Two steel end stops on a robot arm need a soft cover, so that a slow run into the stop makes no mark and little noise.

One stop is a screw head, 24 mm across and 16 mm high, standing on a flat face. The other is a 24 mm post that stands 18 mm above a plate. One cover must fit both. It is struck from the side by a steel pin or an aluminium lug. At the drives' peak torque the blow reaches 14 kN; the steel underneath is sized for that. The covered stop may be no more than 32 mm across, or the axis loses travel.

It must stay on by itself through vibration, dust, hosing and splashes of gear oil, and be changed by hand. Needed: 3,000 a year.

I make a plain cup of NBR, which stands the gear oil, and press it in a rubber mould.

The cup holds by its own stretch. Its bore is 22.4 mm at the bottom and 23.0 mm at the mouth, so a full 24 mm head stretches it by 1.6 mm and 1 mm, and it comes off by hand. A standard M16 head may measure only 23.67 mm, and a moulded bore may come out 0.3 mm wide. That worst pair still stretches it by 0.4 to 1 mm, without glue. With a bore 0.8 mm wider, the same pair would leave the mouth loose and the bottom gripping by less than 0.2 mm, which swelling in oil can undo. The taper also lets it leave the mould's core.

Outside it measures 30.4 mm falling to 29.6 mm. Stretched over the stop it comes to about 31.5 mm, within the 32 mm allowed. That leaves a side wall of 3.2 to 3.8 mm where the blow lands. So thin a wall can't take up a hard run. It softens first contact, and then the steel carries the 14 kN.

The end is only 2 mm thick, since nothing strikes it. With 18 mm overall, the skirt is 16 mm deep: it just reaches the face under the screw head, and on the post it stays 2 mm clear of the plate.

The part in FreeCAD (millimetres):

```python
"""Stop cap. It is drawn mouth up, its closed end on z = 0; on the post it sits the other way up."""

import FreeCAD as App
import Part
from FreeCAD import Vector

BUFFER_D = 30
CAP_HEIGHT = 18


def make_stop_cap():
    body = Part.makeCone(BUFFER_D / 2 + 0.2, BUFFER_D / 2 - 0.2, CAP_HEIGHT)
    bore = Part.makeCone(11.2, 11.5, CAP_HEIGHT - 2, Vector(0, 0, 2))
    return body.cut(bore)


result = make_stop_cap()
Part.show(result)
```
